The white upper snout of a toy puppy is fixed to the front of its face. Measure x from the middle, f forwards from the head's seam and z up from the neck's seat, in mm.

- Face: a rounded surface, foremost at f 27.5, z 26.5.
- Fixing: 2 × 8 tapping screws from inside the face, heads at f 23, x ±13, z 22. The face's surface there is at about f 26.1.
- Nose: a separate black piece, let in from the front. At f 31 its outline is 21.2 wide, from z 25.5 to 35.3, and it shrinks by 5.5 % for each mm backwards. It is notched for two nostrils at x ±2.9, z 25.1.
- Jaw: its lip is at z 13.4 in the middle. The mouth stays open, because a microphone listens through the face at z 15.5.
- Eyes: 20 across, centred at x ±17, f 17, z 38.5; keep clear. Each lies in a dish of radius 45 in the face, which looks 41° outwards and 21° up and reaches under the muzzle's edge.
- Pull: 70 N.
- Annual quantity: 100,000.

Seen from the front the muzzle has to be clean, so both screws come from inside the face into posts behind its skin. Each screw has about 4.9 mm in its post and carries 35 N of the pull. The posts are cored right through to the skin, which keeps sink marks on the white front small but doesn't rule them out: their wall is 1.3 mm where it meets the skin, and the usual limit is 60 % of the skin, 0.9 mm. Before the part is made, each post needs a groove round its foot, 1 mm wide and 0.5 mm deep, in the inside of the skin.

It is an ABS shell of 1.5 mm, injection moulded in its own colour and drawn forwards. Its back follows the face's rounded form with 0.03 mm between them, and is carried down into the dishes round the eyes to the same 0.03 mm: with the rounded form alone, about 12 mm of its edge beside each eye would stand open, by up to 1.2 mm. In the dishes its edge thins to a wedge of about 33°, which lies on the face, and it still clears the eyes. It is 42 mm wide and reaches f 35.7.

The upper lip runs at z 17.8 in the middle, 4.4 mm above the jaw, which keeps the mouth open for the microphone. A 1.2 mm deck closes the shell along the lip, so nobody looks into a hollow.

The window for the nose narrows to the rear like the nose itself. The muzzle keeps a small floor in each nostril, 0.6 mm below its surface, so the nostrils show white against the black.

The model still lacks the grooves round the posts' feet.

The part in build123d (millimetres):

```python
"""Muzzle."""

import math
from functools import cache
from typing import NamedTuple
from build123d import *

class Lobe(NamedTuple):
    """A rounded body about its fullest point. Each pair runs minus, plus; a power of 2 is an ellipse, and 3 is fuller."""

    at: tuple
    x: tuple  # how far it reaches each way
    y: tuple
    z: tuple
    full: tuple = (2, 2)  # power of its section
    ends: tuple = (2, 2)  # power of its profile
    along: str = "z"
    lean: float = 0  # mm back for each mm up
    lift: float = 0  # how far its front end rises


WALL = 1.5  # of the shell
THIN = 1.2  # the deck along the lip
DRAFT = 1
NOSE_TAPER = 0.055
SEATED = 0.03  # under a moulding that lies on another
PILOT = 1.6
CLEAR = 2.2
BOSS = 4.2
HEAD = Lobe((0, 0, 26.5), (31, 31), (27.5, 24), (21.5, 34), (2.5, 2.1), (2.8, 2.15))
MUZZLE = Lobe((0, -17, 19), (21, 21), (18.7, 18), (10, 17.7), (2.1, 1.8), (4, 2), "y")
NOSE = Lobe((0, -31, 30), (10.8, 10.8), (6.7, 6), (7.7, 5.2), (1.7, 2.4), (2.2, 2), "y")
UPPER_LIP = [(0, 17.8), (4, 16.8), (9, 16.1), (16, 16.2), (23, 16.5)]  # x, z
NOSE_OUTLINE = [(0, 35.3), (4.7, 35), (8.4, 33.9), (10.6, 31.7), (9.2, 29.8), (6.4, 27.9), (3.6, 26.4), (0, 25.5)]
NOSTRIL, NOSTRIL_SIZE, NOSTRIL_SLANT, NOSTRIL_DEPTH = (2.9, 25.1), (1.6, 0.85), 25, 0.6
EYE, EYE_OUT, EYE_UP = (17, -17, 38.5), 41, 21  # centre, and the way it looks
EYE_D = 19.8
SOCKET_R = 45  # the dish round each eye
SNOUT_SCREWS = {"nose": [(0, -24.5, 30)], "muzzle": [(-13, -23, 22), (13, -23, 22)], "jaw": [(-7, -14.6, 10.1), (7, -14.6, 10.1)]}  # their seats
FORWARD = (0, -1, 0)
FAR = 100

EYE_WAY = (Rot(0, 0, EYE_OUT) * Rot(-EYE_UP, 0, 0) * Pos(FORWARD)).position
EYE_PLANES = [Plane(origin=(s * EYE[0], *EYE[1:]), z_dir=(s * EYE_WAY.X, EYE_WAY.Y, EYE_WAY.Z)) for s in (1, -1)]
SOCKET_RISE = math.sqrt(SOCKET_R**2 - (EYE_D / 2) ** 2)


def reach(turn, power):
    return (abs(math.cos(turn)) ** power + abs(math.sin(turn)) ** power) ** (-1 / power)


def loop(points):
    return Wire([Edge.make_spline([Vector(p) for p in points], periodic=True, parameters=list(range(len(points) + 1)))])


@cache
def lobe(form, inset=0.0, rings=12, spokes=32):
    """The lobe as one smooth loft, or the one that lies an inset under its skin."""
    x, y, z = ([r - inset for r in pair] for pair in (form.x, form.y, form.z))
    long, high = (z, y) if form.along == "z" else (y, z)
    sections = []
    for k in range(-rings, rings + 1):
        turn = k / rings * math.radians(88)
        rise, size = (reach(turn, form.ends[k > 0]) * f(turn) for f in (math.sin, math.cos))
        points = []
        for j in range(spokes):
            about = math.tau * (j / spokes + 1 / 8)
            c, s = math.cos(about), math.sin(about)
            r = size * reach(about, form.full[s > 0])
            u, v, w = r * c * x[c > 0], r * s * high[s > 0], rise * long[k > 0]
            points.append(Vector(form.at) + Vector((u, v + form.lean * w, w) if form.along == "z" else (u, w, v + form.lift * max(-rise, 0) ** 3)))
        sections.append(loop(points))
    return Solid.make_loft(sections)


def block(x=(-FAR, FAR), y=(-FAR, FAR), z=(-FAR, FAR)):
    return Solid.make_box(*(abs(b - a) for a, b in (x, y, z)), Plane(origin=(min(x), min(y), min(z))))


def both(half):
    return (-half, half)


def post(at, way, d, length, draft=DRAFT):
    """A round post or hole that starts with the diameter d and widens by its draft."""
    plane = Plane(origin=at, z_dir=way)
    return Solid.make_cone(d / 2, d / 2 + length * math.tan(math.radians(draft)), length, plane) if draft else Solid.make_cylinder(d / 2, length, plane)


def screw_post(tip, way, free=0):
    """A tube from its tip to the skin, cored all the way to keep sink marks small."""
    with BuildPart() as tube:
        add(post(tip, way, BOSS - 0.3, 25, 0.6))
        add(post(Vector(tip) + Vector(way) * free, way, PILOT + 0.05, 25, -0.55), mode=Mode.SUBTRACT)
        if free:
            add(post(tip, way, CLEAR + 0.1, free, -0.6), mode=Mode.SUBTRACT)
    return tube.part


def window(half, y, taper, gap=0.0):
    """An opening that is alike left and right, has its size at y and narrows to the back."""
    middle, width = (half[0][1] + half[-1][1]) / 2, max(x for x, _ in half)
    outline = half + [(-x, z) for x, z in half[-2:0:-1]]
    sizes = {y + depth: 1 - taper * depth - gap / width for depth in (-12, 9)}
    return Solid.make_loft([loop([(x * size, at, middle + (z - middle) * size) for x, z in outline]) for at, size in sizes.items()], ruled=True)


def beyond_lip(lip, z):
    """All that lies above or below a lip line, as far as the height z; the mouth opens to the front by its draft."""
    side = math.copysign(1, z - lip[0][1])
    with BuildPart() as region:
        with BuildSketch(Plane.XZ.offset(25)):
            with BuildLine():
                Spline(*lip)
                Polyline(lip[-1], (lip[-1][0], z), (0, z))
                mirror(about=Plane.YZ)
            make_face()
        extrude(amount=17, dir=(0, -1, side * math.tan(math.radians(DRAFT))), both=True)
    return region.part


def sockets(inset=0.0):
    """The spheres that dish the face round the eyes."""
    return [plane * Pos(0, 0, SOCKET_RISE) * Rot(90, 0, 0) * Solid.make_sphere(SOCKET_R + inset) for plane in EYE_PLANES]


def snout_shell(form, lip, z, seats, deck):
    """Muzzle or jaw: a shell that lies on the face, closed toward the mouth by a deck, with posts for its screws."""
    with BuildPart() as room:
        add(lobe(form, WALL))
        add(deck, mode=Mode.SUBTRACT)
        add([screw_post(seat, FORWARD) for seat in seats], mode=Mode.SUBTRACT)
    with BuildPart() as shell:
        add(lobe(form))
        add(room.part, mode=Mode.SUBTRACT)
        add(beyond_lip(lip, z), mode=Mode.INTERSECT)
        add(lobe(HEAD, -SEATED).cut(*sockets(-SEATED)), mode=Mode.SUBTRACT)  # its back reaches down into the dishes round the eyes
    return shell.part


def nostrils(gap=0.0):
    with BuildPart() as pair:
        with BuildSketch(Plane.XZ.offset(20)):
            for side in both(1):
                with Locations((side * NOSTRIL[0], NOSTRIL[1])):
                    Ellipse(*(r + gap for r in NOSTRIL_SIZE), rotation=side * NOSTRIL_SLANT)
        extrude(amount=30)
    return pair.part


def nose_window(gap=0.0):
    """The muzzle's opening for the nose; it leaves a floor in each nostril."""
    with BuildPart() as opening:
        add(window(NOSE_OUTLINE, NOSE.at[1], NOSE_TAPER, gap))
        add(nostrils(gap), mode=Mode.SUBTRACT)
    return opening.part


@cache
def make_muzzle():
    palate = block().cut(beyond_lip([(x, z + THIN) for x, z in UPPER_LIP], 45))
    with BuildPart() as muzzle:
        add(snout_shell(MUZZLE, UPPER_LIP, 45, SNOUT_SCREWS["muzzle"], palate))
        add(nose_window(), mode=Mode.SUBTRACT)
        add(nostrils(0.05).cut(lobe(MUZZLE, NOSTRIL_DEPTH)), mode=Mode.SUBTRACT)
    return muzzle.part


result = make_muzzle()
```
